The lower half of a toy robot's head carries its disc launcher and joins it to the neck. Heights are from its flat underside, positions from the neck axis. Below is a hollow 20 mm post with four notches, 3.1 mm wide, at 45° to the front, and 2.6 mm screws 7.2 ahead and behind; a 10.5 x 3.4 mm plug and thirteen wires pass through it. Round the post's top, a 30 mm collar is clamped between a step of the post and the head. The upper half closes at 30.7 high, with 2.6 mm screws from below at ±31.5, 44 ahead, and ±41, 33 behind. The launcher's deck rests at 32.6, with 2.2 mm screws at ±24, 33 ahead and 34 behind. A gearbox rests at 12.5, with 2.2 mm screws 9.2 to the left, 2.2 ahead and 14.2 behind. A 28 mm speaker faces down at 18.7, 35 behind. A motor, 29 left and 7 ahead, ends at 5.6 and needs backing. Lifting the toy loads the neck with 9 N. 60,000 a year.

Every unit inside the bowl drops in from above, so the bowl is one ABS moulding drawn vertically and parted where the head closes. Its walls are 1.6 mm, and it is sprayed silver.

Each unit gets its own posts, or in the speaker's case a ring, moulded to the height it needs. Those for the deck rise 1.9 mm above the seam, so the deck can be screwed down while the head is still open. Another post stands 0.2 mm under the motor and stops it from backing out.

At the neck, two screws clamp the post. They should not also carry twisting, so four keys, 3 mm wide, reach down into the post's notches and centre the head as well. In a lift each screw then sees about 4.5 N. Between them a 16 x 8.6 mm window passes the plug beside the wires.

The screws for the upper half sit in deep wells on the underside, out of sight. Twelve holes of 2.2 mm let the speaker sound downward.

CAD program (FreeCAD, mm):

```python
"""Head bowl. Its flat underside lies at z = 207.3 and the neck's axis at x = y = 0; the front faces -y, and left is +x."""

import FreeCAD as App
import Part
from FreeCAD import Vector
from math import acos, atan2, copysign, cos, degrees, radians, sin, tan

WALL = 1.6
DRAFT = 1.0
BOSS_DRAFT = 0.6
PAST = 1.5  # bodies run this far over the seam before they are trimmed
FRONT, PLAN = App.Placement(Vector(), App.Rotation(Vector(1, 0, 0), 90)), App.Placement()  # sketches in (x, z) and (x, y)
TURN = App.Rotation(Vector(0, 0, 1), degrees(atan2(2, 3)))  # keeps the seams of round faces off the main axes
CLEAR_D = 2.9
BOSS_D = 5.2
WELL_D = 5.5
SPIGOT = 0.8  # a boss enters the facing well by this much
SEAT = SPIGOT + WALL  # from the seam to the screw's head
SMALL_PILOT_D = 1.75
SMALL_BOSS_D = 4.4
HEAD_SEAM_Z, HEAD_BASE_Z = 238, 207.3
BOWL = [(HEAD_BASE_Z, 33, -33, 33), (215, 45, -44, 44), (223, 54.5, -53, 53), (231, 62, -60, 59)]
CHIN = [(216, 24, -47), (232, 27, -66), (237, 27.3, -66.4)]  # z, half width, front y
BOWL_BAND = [(233.5, 66, -64, 63), (HEAD_SEAM_Z + PAST, 66.6, -64.6, 63.6)]
SNOUT_Y = -70
SNOUT_HALF = 32
SNOUT_LOW_Z = 229.5
POD_X = 68
MODULE, PINION_TEETH, WHEEL_TEETH = 0.5, 9, 36
CENTRES = MODULE * (PINION_TEETH + WHEEL_TEETH) / 2
OUTPUT_X = 3 * CENTRES
LID_TOP = 11
CASE_SCREWS = [(OUTPUT_X + 9.2, 8.2), (OUTPUT_X + 9.2, -8.2)]
MOTOR_L = 25
MOTOR_TAIL = 2
MOTOR_END = MOTOR_L + MOTOR_TAIL + 0.2  # from the motor's face to the post that backs it
POST_TOP_D, POST_STEP_Z, POST_KEY_W, POST_SCREWS = 20, HEAD_BASE_Z - WALL, 3, [(0, 7.2), (0, -7.2)]
NECK_WAY = (16, 8.6)  # passes a JST ZHR-6 plug, 10.5 x 3.4, beside the other wires
HEAD_SCREWS = [(31.5, -44), (-31.5, -44), (41, 33), (-41, 33)]
DECK_Z = (239.9, 241.5)
DECK_SCREWS = [(24, -33), (-24, -33), (24, 34), (-24, 34)]
DISC_D = 36
NIP_Y = -7
SQUEEZE = 2
ROTOR_D = 24
ROTOR_AT = ((DISC_D - SQUEEZE + ROTOR_D) / 2, NIP_Y)
FEED_AT = (0, 6)
FEED_CASE_Z = 230.8
SPEAKER_AT, SPEAKER_Z = (0, 35), 226
SPEAKER_D = 28  # outside diameter


def polar(r, angle, centre=(0, 0)):
    return centre[0] + r * cos(radians(angle)), centre[1] + r * sin(radians(angle))


def rect(u0, u1, v0, v1, r=0):
    return [(u0, v0, r), (u1, v0, r), (u1, v1, r), (u0, v1, r)]


def box_about(at, size, r=0):
    return rect(at[0] - size[0] / 2, at[0] + size[0] / 2, at[1] - size[1] / 2, at[1] + size[1] / 2, r)


def flipped(corners):
    return [(-u, *rest) for u, *rest in reversed(corners)]


def both_sides(corners):
    """A symmetric outline from its right half."""
    return [*corners, *flipped([c for c in corners if c[0]])]


def inset(corners, by):
    """An outline of corners (u, v, radius) with every edge moved inward."""
    pts = [Vector(c[0], c[1], 0) for c in corners]
    hand = copysign(1, sum(a.cross(b).z for a, b in zip(pts, pts[1:] + pts[:1])))
    moved = []
    for i, p in enumerate(pts):
        a, b = (p - pts[i - 1]).normalize(), (pts[(i + 1) % len(pts)] - p).normalize()
        q = p + Vector(-a.y - b.y, a.x + b.x, 0) * (hand * by / (1 + a.dot(b)))
        r = corners[i][2] if len(corners[i]) > 2 else 0
        moved.append((q.x, q.y, r and max(r - by * copysign(1, a.cross(b).z * hand), 0.4 * r)))
    return moved


def outline(corners, on=PLAN, at=0):
    """A closed wire through corners (u, v, radius) on a plane."""
    n, pts = len(corners), [Vector(c[0], c[1], at) for c in corners]
    ways = [(pts[(i + 1) % n] - pts[i]).normalize() for i in range(n)]
    half = [acos(max(-1, min(1, ways[i - 1].dot(ways[i])))) / 2 for i in range(n)]
    want = [(c[2] if len(c) > 2 else 0) * tan(h) for c, h in zip(corners, half)]
    room = [min(1, 0.94 * (pts[(i + 1) % n] - pts[i]).Length / max(want[i] + want[(i + 1) % n], 1e-9)) for i in range(n)]
    reach = [want[i] * min(room[i - 1], room[i]) for i in range(n)]
    edges, to = [], on.multVec
    for i, p in enumerate(pts):
        if reach[i]:
            crown = p + (ways[i] - ways[i - 1]).normalize() * (reach[i] * tan(half[i] / 2))
            edges.append(Part.Arc(to(p - ways[i - 1] * reach[i]), to(crown), to(p + ways[i] * reach[i])).toShape())
        j = (i + 1) % n
        edges.append(Part.LineSegment(to(p + ways[i] * reach[i]), to(pts[j] - ways[i] * reach[j])).toShape())
    return Part.Wire(edges)


def oval(half, v0, v1, full=0.552, at=0, widest=0):
    """A smooth closed section, half wide each way, from v0 to v1; full = 0.552 is an ellipse, more is squarer."""
    edges = []
    for k, (s, end) in enumerate(((1, v1), (1, v0), (-1, v0), (-1, v1))):
        poles = [Vector(0, end, at), Vector(s * full * half, end, at), Vector(s * half, widest + full * (end - widest), at), Vector(s * half, widest, at)]
        curve = Part.BezierCurve()
        curve.setPoles(poles[::-1] if k % 2 else poles)
        edges.append(curve.toShape())
    return Part.Wire(edges)


def lofted(*runs):
    """One solid from runs of sections: each run is smooth, and a crease lies where two runs share a section."""
    lofts = [Part.makeLoft(run, True, len(run) == 2, False, 8) for run in runs]
    if len(lofts) == 1:
        return lofts[0]
    faces = []
    for k, loft in enumerate(lofts):
        *sides, first, last = loft.Faces
        faces += sides + [first] * (k == 0) + [last] * (k == len(lofts) - 1)
    skin = Part.Compound(faces)
    skin.sewShape()
    solid = Part.Solid(skin.Shells[0])
    if not solid.isValid():
        solid.fix(1e-7, 1e-7, 1e-3)
    return solid


def slab(corners, lo, hi, on=PLAN, draft=DRAFT):
    """An outline drawn from lo to hi, narrowing by the draft."""
    return lofted([outline(corners, on, lo), outline(inset(corners, abs(hi - lo) * tan(radians(draft))), on, hi)])


def rod(at, lo, hi, d, on=PLAN, draft=0):
    """A round of diameter d at lo that narrows toward hi by the draft (widens, if it is negative)."""
    long = abs(hi - lo)
    if draft:
        body = Part.makeCone(d / 2, d / 2 - long * tan(radians(draft)), long)
    else:
        body = Part.makeCylinder(d / 2, long)
    way = App.Rotation(Vector(1, 0, 0), 0 if hi > lo else 180)
    body.Placement = on * App.Placement(Vector(*at, lo), way * TURN)
    return body


def pilot(at, mouth, end, d=SMALL_PILOT_D):
    """A cored hole for a tapping screw, of diameter d where the thread grips."""
    return rod(at, mouth, end, d + 0.08, draft=BOSS_DRAFT)


def turned(profile, at=(0, 0), on=PLAN):
    """A profile of corners (r, height, radius) turned about a plane's normal."""
    body = Part.Face(outline(profile, FRONT)).revolve(Vector(0, 0, 0), Vector(0, 0, 1), 360)
    body.Placement = on * App.Placement(Vector(*at, 0), TURN)
    return body


def beyond(on, at=0):
    """All that lies on the far side of a plane."""
    body = Part.makeBox(800, 800, 400, Vector(-400, -400, at - 400))
    body.Placement = on
    return body


def joined(*bodies):
    whole = bodies[0]
    for body in bodies[1:]:
        whole = whole.fuse(body)
    return whole.Solids[0]


def strip(a, b, wide):
    """The outline of a bar from a to b."""
    angle = degrees(atan2(b[1] - a[1], b[0] - a[0]))
    return [polar(wide / 2, angle + turn, end) for end, turn in ((a, 90), (a, -90), (b, -90), (b, 90))]


def screw_tube(at, top, on):
    return rod(at, 0, top, WELL_D + 2.6, on, -BOSS_DRAFT)


def screw_well(at, top, on):
    return rod(at, SEAT, top, WELL_D, on, -BOSS_DRAFT)


def screw_way(at, on):
    """The clearance hole under a well, with the recess that locates the facing boss."""
    return turned([(0, -1), (BOSS_D / 2 + 0.15, -1), (BOSS_D / 2 + 0.1, SPIGOT), (CLEAR_D / 2, SPIGOT), (CLEAR_D / 2, SEAT + 1), (0, SEAT + 1)], at, on)


def head_section(row, t):
    z, half, front, back = row
    return oval(half - t, front + t, back - t, 0.552, z, widest=max(0, (z - 240) / 4))


def snout_block(top, t, way):
    """Half of the mouth's surround, from the head's seam to top."""
    z0 = HEAD_SEAM_Z - way * (PAST + t)
    arch = both_sides([(SNOUT_HALF + 2, z0, 0), (SNOUT_HALF - 6, top - way * 4.5, 14), (0, top + way * 1.5, 50)])
    plan = both_sides([(0, SNOUT_Y - 1, 150), (SNOUT_HALF - 1, SNOUT_Y + 1.5, 5), (SNOUT_HALF + 6, -40)])
    return slab(inset(arch, t), 30, 80, FRONT, 0).common(slab(inset(plan, t), z0 - way, top + way * 3, PLAN, 2)).Solids[0]


def bowl_body(t=0):
    rows = [head_section((z + t * (k == 0), *rest), t * (1.7 - 0.15 * k - 1.1 * (k == 0))) for k, (z, *rest) in enumerate(BOWL)]
    band = [head_section((z + t * 0.5, *rest), t) for z, *rest in BOWL_BAND]
    bowl = lofted(rows, [rows[-1], band[0]], band)
    low, high, top = (outline(inset(both_sides([(0, front, 90), (half, front + 5, 3), (half + 3, -22)]), 1.4 * t), PLAN, z + t) for z, half, front in CHIN)
    chin = lofted([low, high], [high, top])
    foot = pod_foot(t)
    return joined(bowl, chin, snout_block(SNOUT_LOW_Z, t, -1), foot, foot.mirror(Vector(0, 0, 0), Vector(1, 0, 0)))


def pod_foot(t=0):
    level = lambda z, x: outline(inset([(44, -34), (x - 7, -25, 20), (x, -13, 30), (x - 0.5, 17, 3), (44, 22)], t), PLAN, z)
    knee = level(235 + t / 2, POD_X - 0.3)
    return lofted([level(227 + 1.5 * t, POD_X - 13), knee], [knee, level(HEAD_SEAM_Z + PAST / 2 + t, POD_X - 0.1)])


def post_keys():
    """Keys under the head, in notches of the post: they centre the head, and carry its torque to the post."""
    r = POST_TOP_D / 2
    return [slab(strip(polar(r - 2, angle), polar(r - 0.15, angle), POST_KEY_W), HEAD_BASE_Z + 0.4, POST_STEP_Z + 0.25) for angle in range(45, 360, 90)]


DOWN = App.Placement(Vector(0, 0, HEAD_SEAM_Z), App.Rotation(Vector(1, 0, 0), 180))  # the bowl's seam, looking at it from below: (x, -y)


def feed_case_screws():
    return [(FEED_AT[0] + x - OUTPUT_X, FEED_AT[1] - y) for x, y in CASE_SCREWS]


def bowl_wells():
    return [screw_well((x, -y), 32, DOWN) for x, y in HEAD_SCREWS]


lid_z, r = FEED_CASE_Z - LID_TOP, SPEAKER_D / 2
inner = [screw_tube((x, -y), 32, DOWN) for x, y in HEAD_SCREWS] + [rod(at, lid_z, 200, SMALL_BOSS_D, draft=-BOSS_DRAFT) for at in feed_case_screws()]
inner += [slab(rect(-27.6, -26.4, 11, 15), lid_z, 200, draft=-BOSS_DRAFT), turned([(r - 1.9, 200), (r + 0.6, 200), (r + 0.2, SPEAKER_Z), (r - 1.5, SPEAKER_Z)], SPEAKER_AT)]
inner.append(rod(ROTOR_AT, DECK_Z[0] - MOTOR_END, 200, 3.2, draft=-DRAFT))  # under the rotor's motor
posts = [rod(at, DECK_Z[0], 200, SMALL_BOSS_D, draft=-BOSS_DRAFT) for at in DECK_SCREWS]
grille = [rod((SPEAKER_AT[0] + x, SPEAKER_AT[1] + y), 204, SPEAKER_Z - 2, 2.2) for x in (-6, -2, 2, 6) for y in (0.5, 4.5, 8.5)]

mid_wall = bowl_body(WALL / 2)
post_room = mid_wall.fuse(beyond(DOWN, 1))
bowl = bowl_body().cut(beyond(DOWN))
bowl = bowl.cut(bowl_body(WALL))
bowl = bowl.fuse([solid for part in inner for solid in part.common(mid_wall).Solids])
bowl = bowl.fuse([solid for post in posts for solid in post.common(post_room).Solids])
bowl = bowl.fuse(post_keys()).removeSplitter()
bowl = bowl.cut([*bowl_wells(), *[screw_way((x, -y), DOWN) for x, y in HEAD_SCREWS], *grille])
bowl = bowl.cut([slab(box_about((0, 0), NECK_WAY, 4), 204, 211, draft=0), *[rod(at, 204, 211, CLEAR_D) for at in POST_SCREWS]])
bowl = bowl.cut([*[pilot(at, lid_z + 1, lid_z - 7) for at in feed_case_screws()], *[pilot(at, DECK_Z[0] + 1, 226) for at in DECK_SCREWS]])

result = bowl
Part.show(result)
```
